Datum: the face that carries the end plate.
- This ring closes the end of an underwater housing tube and carries a flat end plate. One design serves both ends.
- Tube: 114.3 mm outside. Its seal seat is 103.2 in diameter and 20 deep, with a mouth opening to 104.8.
- End plate: 114.3 in diameter, held by six M3 screws on a 108 circle. The joint must be watertight.
- Cable nuts behind the plate reach out to radius 41.2 and must stay clear.
- Equipment posts: four M3 studs, 6 long, at radius 45.6, 90 degrees apart, the first 45 degrees from a plate screw, standing on a plane 24 mm from the datum.
- For service, the tube is levered off with a flat blade.
- Pressure: 1 MPa outside. Fresh water and sea water.
- 60 a year.

I turn it from thick-walled 6061 tube, which wastes little metal on a ring, and mill the face groove, the holes and the slots. It is anodised for salt water.

The 6 mm lip takes the M3 threads and stops the tube. Behind it a 103.0 spigot runs in the seat with 0.1 mm a side. Two grooves, 4.8 wide, leave 2.8 mm for a 3.5 cord, a squeeze of 20%. The end plate seals on a 2.5 cord in a groove 1.9 deep, inside the screw circle, so the screw holes stay outside the seal.

An 86 bore clears the nuts by 1.8 mm and leaves 5.8 mm under the radial grooves. The post threads fit in that wall with 1.1 mm to the bore and 1.7 to the groove's root, and are 7 deep for the 6 mm studs. Two slots, 2 mm deep in the lip's tube side, let the blade in.

CAD program (FreeCAD, mm):

```python
"""Main flange."""

import math
import FreeCAD as App
import Part
from FreeCAD import Vector

M3 = 3
M3_TAP_DRILL = 2.5
RADIAL_GROOVE_W = 4.8
RADIAL_GROOVE_DEPTH = 2.8
RADIAL_GROOVES = (9, 16)  # from the flange's outer face
FACE_CORD, FACE_GROOVE_W, FACE_GROOVE_DEPTH = 2.5, 3.4, 1.9
EDGE = 0.3
LIP_T, FLANGE_L, SPIGOT_PLAY, SPIGOT_LEAD = 6, 24, 0.2, (0.6, 1.2)
PRY_W, PRY_DEPTH, PRY_R, PRY_CORNER = 14, 2, 53, 3
CAP_SCREWS = 6
POST_THREAD, POST_DRILL = 7, 9
MAIN = dict(od=114.3, seat=103.2, screw_r=54, flange_bore=86,
            face_ring=95, post_r=45.6, posts=(45, 135, 225, 315), pry_slots=(90, 270))


def polar(r, angle):
    return r * math.cos(math.radians(angle)), r * math.sin(math.radians(angle))


def ring_of(r, angles, z=0):
    return [Vector(*polar(r, angle), z) for angle in angles]


def drill(shape, places, d, depth):
    return shape.cut([Part.makeCylinder(d / 2, depth, p, Vector(0, 0, -1)) for p in places])


def outline(points):
    corners = [Vector(x, 0, z) for x, z in points]
    return Part.Face(Part.makePolygon(corners + corners[:1]))


def cap_holes(tube, z=0):
    return ring_of(tube["screw_r"], range(0, 360, 360 // CAP_SCREWS), z)


def face_groove_r(tube):
    return (tube["face_ring"] + FACE_CORD) / 2


tube = MAIN

outer, bore, spigot = tube["od"] / 2, tube["flange_bore"] / 2, (tube["seat"] - SPIGOT_PLAY) / 2
root = tube["seat"] / 2 - RADIAL_GROOVE_DEPTH
grooves = [p for z in RADIAL_GROOVES for p in ((spigot, z), (root, z), (root, z + RADIAL_GROOVE_W), (spigot, z + RADIAL_GROOVE_W))]
profile = outline([(bore, EDGE), (bore + EDGE, 0), (outer - EDGE, 0), (outer, EDGE), (outer, LIP_T), (spigot, LIP_T), *grooves,
                   (spigot, FLANGE_L - SPIGOT_LEAD[1]), (spigot - SPIGOT_LEAD[0], FLANGE_L), (bore + EDGE, FLANGE_L), (bore, FLANGE_L - EDGE)])
flange = profile.revolve(Vector(0, 0, 0), Vector(0, 0, 1), 360)

face_groove = Part.makeCylinder(face_groove_r(tube) + FACE_GROOVE_W / 2, FACE_GROOVE_DEPTH)
face_groove = face_groove.cut(Part.makeCylinder(face_groove_r(tube) - FACE_GROOVE_W / 2, FACE_GROOVE_DEPTH))
flange = flange.cut(face_groove)

flange = drill(flange, cap_holes(tube, LIP_T), M3, LIP_T)
posts = ring_of(tube["post_r"], tube["posts"], FLANGE_L)
flange = drill(flange, posts, M3, POST_THREAD)
flange = drill(flange, posts, M3_TAP_DRILL, POST_DRILL)

pry_slot = Part.makeBox(PRY_W, PRY_W, PRY_DEPTH, Vector(PRY_R, -PRY_W / 2, LIP_T - PRY_DEPTH))
pry_slot = pry_slot.makeFillet(PRY_CORNER, [e for e in pry_slot.Edges if e.BoundBox.ZLength > PRY_DEPTH / 2])
for angle in tube["pry_slots"]:  # a blade goes in between the lip and the tube's end
    flange = flange.cut(pry_slot.rotated(Vector(0, 0, 0), Vector(0, 0, 1), angle))

result = flange
Part.show(result)
```
